The shell of a robot's servomotor. Distances run back from its front face.

- Stator: 156 mm diameter, bonded in, its rear end at 125 mm; winding heads project 14 mm further.
- In two motors of three the stator is 105 mm longer and continues forward into a separate shell.
- Rear bearing shield: 156 mm, pressed in from behind, seated from 143 to 166 mm. The brake lies behind it.
- Rear cover: closes the shell at 198 mm on a 156 mm pilot 6 mm long.
- Front flange: closes the front on a 156 mm pilot 5 mm long; in the two longer motors it sits in the separate shell instead.
- Four M6 bolts run the whole length on a 173 mm circle.
- Connectors: M25 × 1.5 at 129.5 mm and M16 × 1.5 at 181 mm, in line on one side, each on a flat.
- Room: the 180 mm square of the front flange.
- Load: up to 150 Nm of stator torque, and the motor's heat.
- IP65; 1,200 a year.

At 1,200 lengths a year, an extrusion gives the outside and the bolt holes for nothing more than a saw cut. 6063 extrudes well and carries the stator's heat outward.

The section is an octagon, 176 mm across flats. Its flats seat the connectors, and its corners hold the four bolts in 7.5 mm holes, with more than 4 mm of metal on every side. The wall is 10 mm at the flats.

The bore is extruded at 150 mm and turned to 156 mm from both ends. Between 125 and 143 mm the extruded bore stays as a rib. The stator stops against it from the front and the bearing shield from behind, so neither needs a ring or a spacer. Both mouths are chamfered to lead the fitted pieces in.

The model, in OpenSCAD:

```openscad
/* Large motor housing; z = 0 is the motor's mounting face, 20 mm ahead of the housing's front face, and the rear lies toward -z. */

$fn = 192;
eps = 0.01;

fine = 1.5;
shield_lip = 4;
wave_h = 3;
tie_play = 1.5;  // of the through bolts in their extruded holes
signal_thread = 16;

// 180 frame
flange_t = 20;
flats = 176;
stator_d = 156;
stack = 104;
winding = 14;
rear_width = 16;  // bearing 6206
brake_l = 30;
tie = 6;
tie_pcd = 173;
plug_thread = 25;

// levels along the axis
z_stack = -flange_t - 7 - winding;
z_stack_end = z_stack - stack;
z_shield = z_stack_end - winding - 4;
z_brake = z_shield - rear_width - wave_h - shield_lip;
z_end = z_brake - brake_l - 2;

module octagon() {
    corner_r = 10;
    offset(r = corner_r) offset(delta = -corner_r)
        rotate(22.5) circle(r = flats / 2 / cos(22.5), $fn = 8);
}

module housing_section() {
    difference() {
        octagon();
        for (k = [0:3])
            rotate(22.5 + 90 * k) translate([tie_pcd / 2, 0])
                circle(d = tie + tie_play);
    }
}

module housing_bores() {
    r = stator_d / 2;
    rotate_extrude()
        polygon([
            [0, -flange_t + eps],
            [r + 1, -flange_t + eps],
            [r + 1, -flange_t],
            [r, -flange_t - 1],
            [r, z_stack_end],
            [r - 3, z_stack_end],
            [r - 3, z_shield],
            [r, z_shield],
            [r, z_end + 1],
            [r + 1, z_end],
            [r + 1, z_end - eps],
            [0, z_end - eps]
        ]);
}

// Threaded socket through the wall of the +x flat
module socket(thread, z) {
    wall = (flats - stator_d) / 2 + 4.5;
    translate([flats / 2 + eps, 0, z]) rotate([0, -90, 0])
        cylinder(d = thread, h = wall + 2 * fine + eps);
}

module housing_holes() {
    socket(plug_thread, z_shield + plug_thread / 2 + 1);  // power
    socket(signal_thread, z_brake - brake_l / 2);         // signal
}

difference() {
    translate([0, 0, z_end])
        linear_extrude(height = -z_end - flange_t) housing_section();
    housing_bores();
    housing_holes();
}
```
